Starboard body half of a hand-thrown aeroplane: wing centre, pylon and pod. In mm: x to port, y aft from the leading edge, z up from the thrust line.

- Port half: x 0; conical sockets, 9.2 to 7.2 across, 5.1 deep, at (y −72, z −226) and (120, −22).
- Frame: 9 deep, y 22.5 to 150, z −26 to 15.5; nose 24.2 diameter, from y −33. Side plate: 10.5 deep, y 24 to 88 in the pylon, −12 to 92.5 in the pod, to tray. Bolt ends: to x −14.5, at (32, −19), (80, −19) and (80, −4). Rivet head on the frame's nose: 5 diameter, at (−22, 5).
- Boom socket: 18 diameter, from y 204.
- Wing rib: x −31; joiner 8 diameter at (55, 8); plug 11 × 5 at (136, 5.5).
- Nose bulkhead: y −84. The nose's ears reach aft of it: at the side to y −57, z −143 to −115; on top to y −66, out to x −15.
- Hatch deck: z 4, y 76 to 122.
- Tray: underside z −184. Battery: 44 square at (−4, −158.5), to x −42.
- Transmitter plate: 39 square, at (−55, −169), 3 deep.
- Skid: 22 wide, z −244; landing 270 N.
- Thrower's grip: y 62.
- Light; 3,000 a year.

Low mass over a large, curved shape points to bead foam, and 3,000 a year pays for a steam mould. Solid foam would be too heavy, so the pod is hollow with 5 mm walls.

The half parts at x 0. The seats for frame, plate and boom socket are pockets open to that face, and the core is simply laid in before the port half closes over it. Two conical keys, 5 mm long, enter the other half's sockets and line up the glue joint.

Three 5 mm ribs stand under the battery tray. The one at y 62 also climbs the side, in to x −42, so that the thrower's fingers do not press on a bare wall. A foam sleeve 10 mm deep takes the battery's far end, with a rib behind it as a stop.

The transmitter's plate sits in a 40 mm square recess, with a smaller opening through it for the unit's leads. Foam tongues 4 mm long enter the wing rib to locate it.

The model, in build123d:

```python
"""Body right."""

import math
from bisect import bisect
from functools import cache
from build123d import *

EDGE = 3.1  # trailing edges, as thin as bead foam fills
WING = [  # x; leading edge y, trailing edge y; their heights; thickness; camber; trailing edge's thickness
    (31, -7, 199, 2, -2, 23.5, 8, EDGE), (65, 1, 194, 2, -2, 21.5, 7.5, EDGE), (140, 2, 191, 2, -1, 21, 7, EDGE), (248, 5, 187, 2, 0, 20, 6.5, EDGE),
    (410, 13.5, 174, 3, 2.5, 17.5, 5.5, EDGE), (572, 22, 161, 4, 5, 15, 4.5, EDGE), (600, 25, 160, 4.5, 5.5, 14.5, 4, EDGE), (615, 30, 160, 5, 6.5, 13.5, 3.5, 3.2),
    (627, 38, 161, 6, 8.5, 12.5, 3, 3.5), (638, 54, 163, 8.5, 15, 11, 2, 4.4), (646, 88, 164, 14, 22, 9, 1, 5.4), (650, 130, 164, 22, 26.5, 6, 0, 5.6)]
BAND_IN = 31
SEAM = 51
SPINE_FRONT, SPINE_BACK = -31, 222
SPINE = [(-36, 15.5, -15.5), (-20, 17.5, -17.5), (0, 20, -20), (40, 24, -22), (75, 24.5, -22), (125, 20, -21), (170, 15.5, -17), (227, 13, -13)]  # y, top, bottom
SPINE_FLANK = [  # x; share of the spine's height, of its reach forward, of its reach aft
    (0, 1, 1, 1), (4, 0.95, 1, 1), (8, 0.81, 1, 1), (11, 0.63, 1, 0.96), (14, 0.43, 1, 0.64), (17, 0.27, 0.78, 0.3), (21, 0.13, 0.36, 0.12), (26, 0.04, 0.1, 0.03), (31, 0, 0, 0)]
PYLON = [  # z; front, back, half thickness
    (3, 2, 168, 27), (-6, 3, 164, 22.5), (-18, 6, 158, 19.5), (-35, 9, 152, 18), (-60, 9, 152, 18), (-74, 7, 156, 19), (-82, 2, 163, 21), (-88, -5, 172, 24), (-93, -13, 181, 28.5), (-97, -22, 190, 33)]
POD = [  # y; half width, bottom, top. Its tail, behind y 180
    (-184, 3, -161, -155), (-182, 11, -167, -151.5), (-177, 20, -174, -148), (-169, 28, -181, -141), (-160, 33, -187, -131), (-145, 39, -194, -116), (-120, 45, -203, -102),
    (-84, 50, -211, -92), (-50, 52.5, -214, -88), (0, 54, -215, -86), (60, 53.5, -214, -86), (120, 49, -204, -87), (180, 36, -180, -91), (202, 24, -160, -97), (212, 12, -141, -106), (215, 4, -129, -116)]
POD_FULLNESS = 2.5
NOSE_SEAM = -84
SOLE = -244
GLUE = 0.1  # bond line
DRAFT = 1
FOAM_WALL = 5  # foam of 150 g a litre is too heavy for solid wings and a solid pod, so they are hollow
TUBE_D = 22
RIVET_Y = -22
RIVET_UP = 25
FRAME = [(22.5, -26), (22.5, 12.4), (44, 15.5), (66, 15.5), (72, 4), (124, 4), (130, 10), (146, 10), (150, 8.5), (150, -8.5), (100, -16), (92, -26)]
FRAME_HALF = 9
FRAME_WALL = 1.1
FRAME_CORNER = 2
FRAME_BOLTS = [(32, -19), (80, -19), (80, -4)]
PLY = 1.5
PLATE_FRONT, PLATE_BACK, PLATE_WAIST = 24, 88, -92
PYLON_ROOM = [(-30, 87, 133, 10.4), (-62, 87, 133, 10.4), (-78, 87, 137, 12.2), (-96, 87, 158, 23)]  # behind the plates: z; front, back, half width
PYLON_FOOT = [(-30, 14, 10.5), (-76, 14, 10.5), (-84, 8, 15), (-96, -6, 23)]  # beside them: z; front, half width
BODY_KEYS = [(-72, -226), (120, -22)]
BODY_CORES = [(36, 76, -80, -8, 12.7), (26, 46, 0, 14, 26), (64, 71, -1, 14, 26), (10, 21, -1, 10, 26)]  # where the foam beside frame and plates is thicker than a wall: from and to y, from and to z, as far as x
JOINER_D = 8
SPAR_Y, SPAR_Z = 55, 8
PLUG_Y, PLUG_Z, PLUG = 136, 5.5, (9, 11, 5)
RIB_WALL = 0.95
RIB_END = 1.1
TONGUES, TONGUE_DEPTH = [(8, 44), (94, 126)], 4  # foam that enters the ribs, from and to y
BOOM_D = 14
BOOM_SLEEVE = BOOM_D + 2 * FRAME_WALL  # the frame's tail, on whose end the socket is glued
SOCKET_D = 18
SOCKET_FRONT = 204
POD_ROOM, POD_MOUTH, POD_SILL, POD_RIBS = (NOSE_SEAM + FOAM_WALL, 206), 8, -163, (-33, 26, 62)
GRIP_Y, GRIP_RIB = POD_RIBS[2], 42  # where the hand throws it, a rib goes up both sides as far in as this x
TRAY_Z = -184
PANEL = (-38, 103, -186, -107)
PANEL_BACK = 38
PANEL_GAP = 1
PANEL_MAGNETS, MAGNET_PAD = [(-31.5, -113.5), (96.5, -113.5), (31, -179.5)], 12  # clear of the ways of battery and boards
SCOOP = (69, 89, -215, -183)
SCOOP_FLOOR = 29.5
GRILLE = (PANEL[1] + PANEL_GAP, 112, -178, -116)
HATCH = [(-27, 76, 5), (27, 76, 5), (27, 103, 12), (13, 122, 14), (-13, 122, 14), (-27, 103, 12)]  # x, y, corner radius
HATCH_FLOOR = 4
MAGNET_H = 2
SIDE_EAR = (-57, -143, -115)
TOP_EAR = (-66, 15)
BROW = [(NOSE_SEAM, 0.6), (-76, 1.5), (-66, 2), (-58, 1), (-48, -1.5)]  # the foam stands up round the top ear: y, height
RUNNER = [(NOSE_SEAM, -205), (NOSE_SEAM, SOLE, 12), (-30, SOLE, 100), (96, -211.5), (102, -205)]
RUNNER_HALF = 11
RUNNER_ROOM = [(-62, -205), (-62, SOLE + FOAM_WALL), (-33, SOLE + FOAM_WALL), (POD_RIBS[2], -215), (POD_RIBS[2], -205)]  # its toe is solid
BATTERY, BATTERY_AT, BATTERY_PAD = (44, 76, 44), (-4, -4), (36, 54, 2)  # it lies across the pod, and slides straight out of the door
SLEEVE = 10
VIDEO_AT = (-55, -169)
VIDEO_HOLES = 25.5
SEAT = 39
SEAT_DEPTH = 3
SEAT_BOSS = (4.4, 4)


def between(rows, at):
    """The values of a table at a place, on curves that pass through its rows and never overshoot them."""
    rows = sorted(rows)
    k = min(max(bisect([row[0] for row in rows], at) - 1, 0), len(rows) - 2)
    step = rows[k + 1][0] - rows[k][0]
    t, values = (at - rows[k][0]) / step, []
    for c in range(1, len(rows[0])):
        rates = [(b[c] - a[c]) / (b[0] - a[0]) for a, b in zip(rows, rows[1:])]
        slopes = [rates[0], *(2 * p * q / (p + q) if p * q > 0 else 0 for p, q in zip(rates, rates[1:])), rates[-1]]
        values.append((1 + 2 * t) * (1 - t) ** 2 * rows[k][c] + t * (1 - t) ** 2 * step * slopes[k] + t * t * (3 - 2 * t) * rows[k + 1][c] + t * t * (t - 1) * step * slopes[k + 1])
    return values


def spread(first, last, count):
    return [first + (last - first) * k / (count - 1) for k in range(count)]


CHORD_STATIONS = [(1 - math.cos(t)) / 2 for t in spread(0, 0.85 * math.pi, 13)]
CHORD_STATIONS = [s / CHORD_STATIONS[-1] for s in CHORD_STATIONS]


def foil_point(s, side, front, back, z_front, z_back, thick, camber, edge=EDGE):
    """Chordwise place and height on the upper (1) or lower (-1) face of a NACA four-digit section, at the share s of its chord."""
    half = 5 * thick * (0.2969 * math.sqrt(s) - 0.126 * s - 0.3516 * s**2 + 0.2843 * s**3 - 0.1036 * s**4) + edge / 2 * s
    rise = camber * (1 - ((s - 0.4) / (0.4 if s < 0.4 else 0.6)) ** 2)
    return front + (back - front) * s, z_front + (z_back - z_front) * s + rise + side * half


def foil(*sizes):
    """Points from the trailing edge over the top, round the nose and back underneath."""
    return [foil_point(s, 1, *sizes) for s in CHORD_STATIONS[:0:-1]] + [foil_point(s, -1, *sizes) for s in CHORD_STATIONS]


def curve(points):
    return Edge.make_spline([Vector(p) for p in points], parameters=list(range(len(points))))


def closed(points):
    """A curve through the points, shut by a straight trailing edge."""
    return Wire([curve(points), Edge.make_line(points[-1], points[0])])


def oval(y, half, bottom, top, fullness=POD_FULLNESS):
    """A full oval across the aircraft, in an upper and a lower arc."""
    mid, high, arcs = (bottom + top) / 2, (top - bottom) / 2, []
    for way in (1, -1):
        rays = [(math.cos(t), math.sin(t)) for t in spread(0, math.pi, 13)]
        reach = [(abs(c) ** fullness + abs(s) ** fullness) ** (-1 / fullness) for c, s in rays]
        points = [Vector(way * half * c * r, y, mid + way * high * s * r) for (c, s), r in zip(rays, reach)]
        lead = Vector(0, 0, way * high * math.pi / 12)
        arcs.append(Edge.make_spline(points, [lead, -lead], parameters=list(range(13)), scale=False))
    return Wire(arcs)


@cache
def centre_skin():
    """The port half of the centre section: the wing's section swells into the spine that carries both tubes."""
    root, sections = foil(*WING[0][1:]), []
    shares = CHORD_STATIONS[:0:-1] + CHORD_STATIONS
    for x in spread(0, BAND_IN, 14):
        height, ahead, aft = between(SPINE_FLANK, x)
        points = []
        for k, ((y, z), s) in enumerate(zip(root, shares)):
            crest_y = SPINE[0][0] + (SPINE[-1][0] - SPINE[0][0]) * s
            crest_z = between(SPINE, crest_y)[k > len(root) // 2] if s else 0
            points.append((x, y + (crest_y - y) * (ahead + (aft - ahead) * s), z + (crest_z - z) * max(height, 0) ** (0.7 + 0.35 * s)))
        sections.append(closed(points))
    return Solid.make_loft(sections) & block(-1, 40, SPINE_FRONT, SPINE_BACK, -40, 40)


def upright_section(z, front, back, half, edge):
    return closed([(x, y, z) for y, x in foil(front, back, 0, 0, 2 * half - 0.3 * edge, 0, edge)])


@cache
def pylon_skin():
    return Solid.make_loft([upright_section(z, *between(PYLON, z), 6) for z in (3, -3, -10, -18, -28, -40, -52, -63, -72, -79, -85, -89.5, -93.5, -97)])


def pod_section(y, grow=0.0):
    """The pod's section, grown or shrunk square to its skin."""
    sizes, ahead, behind = (between(POD, y + dy) for dy in (0, -0.1, 0.1))
    return oval(y, *(v + way * grow * min(math.hypot(1, (b - a) / 0.2), 2.2) for v, a, b, way in zip(sizes, ahead, behind, (1, -1, 1))))


@cache
def pod_skin():
    return Solid.make_loft([pod_section(y) for y in (*spread(NOSE_SEAM, 176, 13), 190, 200, 206, 210.5, 213.5, 215)])


def inset_section(x, inset, at, share=0.965):
    """The wing's section at x, shrunk square to its skin and cut short of the trailing edge, in the plane x = at."""
    sizes, points = between(WING, x), []
    for s, side in [(s * share, 1) for s in CHORD_STATIONS[:0:-1]] + [(s * share, -1) for s in CHORD_STATIONS]:
        (y, z), (y1, z1) = foil_point(s, side, *sizes), foil_point(s + 1e-6, side, *sizes)
        run = math.hypot(y1 - y, z1 - z)
        points.append((at, y + side * inset * (z1 - z) / run, z - side * inset * (y1 - y) / run))
    return closed(points)


def centre_rib_room(inset, start=BAND_IN - 1, end=SEAM - RIB_END):
    return Solid.make_loft([inset_section(BAND_IN, inset, start), inset_section(SEAM, inset + 0.3, end)], ruled=True)


def pod_side(y, z):
    """Half the pod's width at a place on its side."""
    half, bottom, top = between(POD, y)
    return half * (1 - abs((2 * z - bottom - top) / (top - bottom)) ** POD_FULLNESS) ** (1 / POD_FULLNESS)


def pod_normal(y, z):
    return Vector(1, pod_side(y - 0.5, z) - pod_side(y + 0.5, z), pod_side(y, z - 0.5) - pod_side(y, z + 0.5))


def block(x0, x1, y0, y1, z0, z1):
    return Solid.make_box(x1 - x0, y1 - y0, z1 - z0, Plane((x0, y0, z0)))


def rod_x(d, x0, x1, y, z):
    return Solid.make_cylinder(d / 2, x1 - x0, Plane((x0, y, z), z_dir=(1, 0, 0)))


def rod_y(d, y0, y1, x=0, z=0):
    return Solid.make_cylinder(d / 2, y1 - y0, Plane((x, y0, z), x_dir=(-1, 0, 0), z_dir=(0, 1, 0)))


def corners(a0, a1, b0, b1):
    return [(a0, b0), (a1, b0), (a1, b1), (a0, b1)]


def prism(plane, points, start, end, radius=0, grow=0, draft=0):
    """A polygon on a plane, its corners rounded, extruded along the plane's normal; a point's third number is its own radius."""
    flat = [p[:2] for p in points]
    if sum(a[0] * b[1] - a[1] * b[0] for a, b in zip(flat, flat[1:] + flat[:1])) < 0:
        flat.reverse()
    with BuildPart() as body:
        with BuildSketch(plane.offset(start)) as outline:
            Polygon(*flat, align=None)
            for p in points:
                if r := p[2] if len(p) > 2 else radius:
                    fillet(outline.vertices().sort_by_distance((p[0], p[1], 0))[0], r)
            if grow:
                offset(amount=grow, kind=Kind.INTERSECTION)
        extrude(amount=abs(end - start), dir=plane.z_dir * math.copysign(1, end - start), taper=draft)
    return body.part.solid()


def facing(at, z_dir, x_dir=None):
    return Plane(at, x_dir=x_dir, z_dir=z_dir).location


SEAT_TILT = pod_normal(*VIDEO_AT)
SEAT_PLACE = facing((pod_side(*VIDEO_AT), *VIDEO_AT), SEAT_TILT, Vector(0, 0, 1).cross(SEAT_TILT)) * Pos(0, 0, -SEAT_DEPTH)  # as if to port: x aft, y up
RIVET_WAY = Vector(math.cos(math.radians(RIVET_UP)), 0, math.sin(math.radians(RIVET_UP)))
RIVET_PLACE = facing(Vector(0, RIVET_Y, 0) + RIVET_WAY * (TUBE_D / 2 + FRAME_WALL), RIVET_WAY)


def hatch_well():
    return prism(Plane.XY, HATCH, HATCH_FLOOR, 40)


def ear_well(front=NOSE_SEAM - 1):
    """For the nose's top ear."""
    return block(-1, TOP_EAR[1] + 0.3, front, TOP_EAR[0] + 0.3, -105, -80)


def tube_mouths():
    """For the frame's nose, and for the boom's socket."""
    return [rod_y(TUBE_D + 2 * (FRAME_WALL + GLUE), SPINE_FRONT - 1, PLATE_FRONT + 0.2), rod_y(SOCKET_D + 2 * GLUE, SOCKET_FRONT, SPINE_BACK + 1)]


def pylon_plate_outline():
    """The part of a plate that lies in the foam."""
    return [(PLATE_FRONT, PLATE_WAIST), (PLATE_FRONT, 12.4), *FRAME[2:5], (PLATE_BACK, HATCH_FLOOR), (PLATE_BACK, PLATE_WAIST)]


@cache
def body_pockets():
    """What is moulded into the glue face of each half"""
    seat = FRAME_HALF + PLY + GLUE
    return [
        prism(Plane.YZ, FRAME, -1, FRAME_HALF + GLUE, FRAME_CORNER, GLUE),
        prism(Plane.YZ, pylon_plate_outline(), -1, seat, grow=GLUE),
        *[Solid.make_loft([Wire.make_polygon([(x, y, z) for x, y in outline]) for z, outline in sections], ruled=True) for sections in (
            [(z, [(-1, front), (half, front), (3, back), (-1, back)]) for z, front, back, half in PYLON_ROOM],
            [(z, [(-1, front), (0.3 * half, front), (half, front + 24), (half, PLATE_BACK), (-1, PLATE_BACK)]) for z, front, half in PYLON_FOOT])],
        rod_y(BOOM_SLEEVE + 2 * GLUE, FRAME[8][0] - 2, SOCKET_FRONT),
        *[rod_x(7, 0, seat + 4, y, z) for y, z in FRAME_BOLTS],
        *[prism(Plane.YZ, corners(*outline), -1, reach, 3) for *outline, reach in BODY_CORES],
    ]


def magnet_pads(start, end):
    return [rod_x(MAGNET_PAD, start, end, y, z) for y, z in PANEL_MAGNETS]


def door_frame(start, wall):
    """The foam round the recess of panel and grille."""
    return prism(Plane.YZ, corners(PANEL[0], GRILLE[1], *PANEL[2:]), start, 70, 8, PANEL_GAP + wall)


def scoop(wall=0.0):
    return prism(Plane.YZ, corners(*SCOOP), SCOOP_FLOOR - wall, 70, 5, wall)


def battery_sleeve():
    """It takes the pack's far end, over a rib that stops it."""
    (x, y), half, top = BATTERY_AT, BATTERY[0] / 2 + 0.5, TRAY_Z + PLY + BATTERY_PAD[2] + BATTERY[2] + 1
    end = BATTERY[1] / 2 - x + 0.3
    sleeve = prism(Plane.YZ, corners(y - half, y + half, TRAY_Z + 12, top), end - SLEEVE, 60, grow=FOAM_WALL) - block(0, 70, y - half, y + half, -220, top)
    return [sleeve, block(end, 60, y - FOAM_WALL / 2, y + FOAM_WALL / 2, TRAY_Z + 12, top + 1)]


def seat_prism(side, depth, radius=4):
    """A square round the transmitter's seat, straight out of the pod from so far under the seat."""
    (y, z), half = VIDEO_AT, side / 2
    return prism(Plane.YZ, corners(y - half, y + half, z - half, z + half), 20, 70, radius) & SEAT_PLACE * block(-40, 40, -40, 40, -depth, 30)


def grip_rib():
    return block(GRIP_RIB, 70, GRIP_Y - FOAM_WALL / 2, GRIP_Y + FOAM_WALL / 2, -220, -90)


@cache
def pod_room(door):
    """The hollow of a pod half, shut in front under the nose, round the ribs under the tray and, to port, door frame and scoop or, to starboard, the battery's sleeve and the transmitter's seat"""
    with BuildPart() as room:
        add(Solid.make_loft([pod_section(y, -FOAM_WALL) for y in (*spread(POD_ROOM[0], 172, 12), 186, 196, POD_ROOM[1])]))
        add(Solid.make_loft([pod_section(y, -POD_MOUTH) for y in (NOSE_SEAM - 1, POD_ROOM[0] + 1)]) & block(-1, 60, -100, 0, POD_SILL, 0))
        add(block(-1, 60, -100, 250, -220, 0), mode=Mode.INTERSECT)
        add(prism(Plane.YZ, RUNNER_ROOM, -1, RUNNER_HALF - FOAM_WALL))
        add([block(-2, 60, y - FOAM_WALL / 2, y + FOAM_WALL / 2, SOLE, TRAY_Z) for y in POD_RIBS], mode=Mode.SUBTRACT)
        if door:
            add(door_frame(PANEL_BACK - FOAM_WALL, FOAM_WALL), mode=Mode.SUBTRACT)
            add([*magnet_pads(PANEL_BACK - MAGNET_H - FOAM_WALL, PANEL_BACK), scoop(FOAM_WALL)], mode=Mode.SUBTRACT)
        else:
            add([*battery_sleeve(), grip_rib(), seat_prism(SEAT + 2 * FOAM_WALL + 1, FOAM_WALL, 8)], mode=Mode.SUBTRACT)
    return room.part


def runner(half):
    return prism(Plane.YZ, RUNNER, -half, half)


def brow():
    return Solid.make_loft([oval(y, 26, top - 26, top) for y, rise in BROW for top in [between(POD, y)[2] + rise]])


@cache
def body_half():
    with BuildPart() as half:
        add(centre_skin())
        add([skin & block(0, 99, -200, 300, -300, 99) for skin in (pylon_skin(), pod_skin(), brow(), runner(RUNNER_HALF))])
        add([centre_rib_room(RIB_WALL + GLUE, BAND_IN - 2) & block(0, BAND_IN + TONGUE_DEPTH, *tongue, -20, 30) for tongue in TONGUES])
        for pocket in (*body_pockets(), *tube_mouths(), hatch_well(), ear_well()):
            add(pocket, mode=Mode.SUBTRACT)
        add([rod_x(JOINER_D + GLUE, 0, 60, SPAR_Y, SPAR_Z), plug_window(0, 60, 0.5, 0)], mode=Mode.SUBTRACT)  # joiner; the aileron lead with its socket
        add(rod_x(6.5, 0, 30, RIVET_Y, RIVET_PLACE.position.Z + 0.3), mode=Mode.SUBTRACT)
        add(block(28, 60, NOSE_SEAM - 1, SIDE_EAR[0] + 0.3, SIDE_EAR[1] - 0.3, SIDE_EAR[2] + 0.3), mode=Mode.SUBTRACT)
    return half.part


def body_keys(grow):
    return [Solid.make_cone(4.5 + grow, 3.5 + grow, 5 + grow, Plane((0, y, z), z_dir=(1, 0, 0))) for y, z in BODY_KEYS]


def plug_window(start, end, grow, draft=DRAFT):
    """The root plug's outline, grown, from one x to another."""
    return prism(Plane.YZ, corners(PLUG_Y - PLUG[1] / 2, PLUG_Y + PLUG[1] / 2, PLUG_Z - PLUG[2] / 2, PLUG_Z + PLUG[2] / 2), start, end, grow=grow, draft=draft)


with BuildPart() as half:
    mirror(body_half() - pod_room(False) - seat_prism(SEAT + 1, 0) - seat_prism(VIDEO_HOLES + SEAT_BOSS[0] + 2, 10, 3), about=Plane.YZ)
    add(body_keys(0))

result = half.part
```
